The knob of an air pressure regulator is pulled up to unlock it. This part ends the pull and closes the top of the knob. Heights are from the top face of the adjusting screw's head.

- The head is a hexagon 10 mm across flats, with an M5 thread 11.3 mm deep on its axis.
- The knob slides on that hexagon. Its bore is 12 mm across corners, and the recess above the bore is 18 mm across.
- The recess's floor lies at -4 mm when locked and must stop at 0.
- The knob's top is at +2.5 mm when locked; nothing should stand above it.
- A hard pull puts 40 N on the part.
- It goes on after the knob, from above, with a hand or power screwdriver.
- Indoor workshop air, -10 to 60 °C.
- 60,000 a year.

Forty newtons is little, so a moulded acetal screw does the job in one piece, with the M5 thread formed by two jaws in the tool.

The head is 17.4 mm across. That leaves 0.3 mm all round in the recess and overlaps the knob's bore by 2.7 mm a side, even at the hexagon's corners. At 2.5 mm thick it ends flush with the locked knob.

The stud is 10 mm long, short of the thread's 11.3 mm, so the head seats before the stud bottoms. A hole about 2 mm wide runs down the axis to 2 mm from the tip and keeps the stud from being a thick lump under a thin head. The thread's root still has about 9.5 mm² of section: 40/9.5 = 4 MPa.

A slot 1.3 mm wide and 1.4 mm deep takes a 1.2 x 8 screwdriver.

CAD program (CadQuery, mm):

```python
"""Stop cap. Ends the knob's pull."""

import math

import cadquery as cq

M5 = 5
LEAD_IN = 0.5
CAP_D = 17.4
CAP_T = 2.5
CAP_STUD = 10

SLOT_DEPTH = 1.4
SLOT_INSET = 2 * SLOT_DEPTH * math.tan(math.radians(1))

cap = (
    cq.Workplane("XZ")
    .polyline([
        (0, -CAP_STUD),
        (M5 / 2 - LEAD_IN, -CAP_STUD),
        (M5 / 2, LEAD_IN - CAP_STUD),
        (M5 / 2, 0),
        (CAP_D / 2, 0),
        (CAP_D / 2 - 0.03, CAP_T),
        (1, CAP_T),
        (0.9, 2 - CAP_STUD),
        (0, 2 - CAP_STUD),
    ])
    .close()
    .revolve(360, (0, 0, 0), (0, 1, 0))
)

# round the bottom of the bore, then the rim
cap = cap.edges(cq.selectors.RadiusNthSelector(0)).fillet(0.4)
cap = cap.faces(">Z").edges(cq.selectors.RadiusNthSelector(-1)).fillet(0.5)

# slot for a screwdriver 1.2 x 8
slot = (
    cq.Workplane("XY", origin=(0, 0, CAP_T))
    .rect(9, 1.3)
    .workplane(offset=-SLOT_DEPTH)
    .rect(9 - SLOT_INSET, 1.3 - SLOT_INSET)
    .loft(ruled=True)
)

result = cap.cut(slot)
```
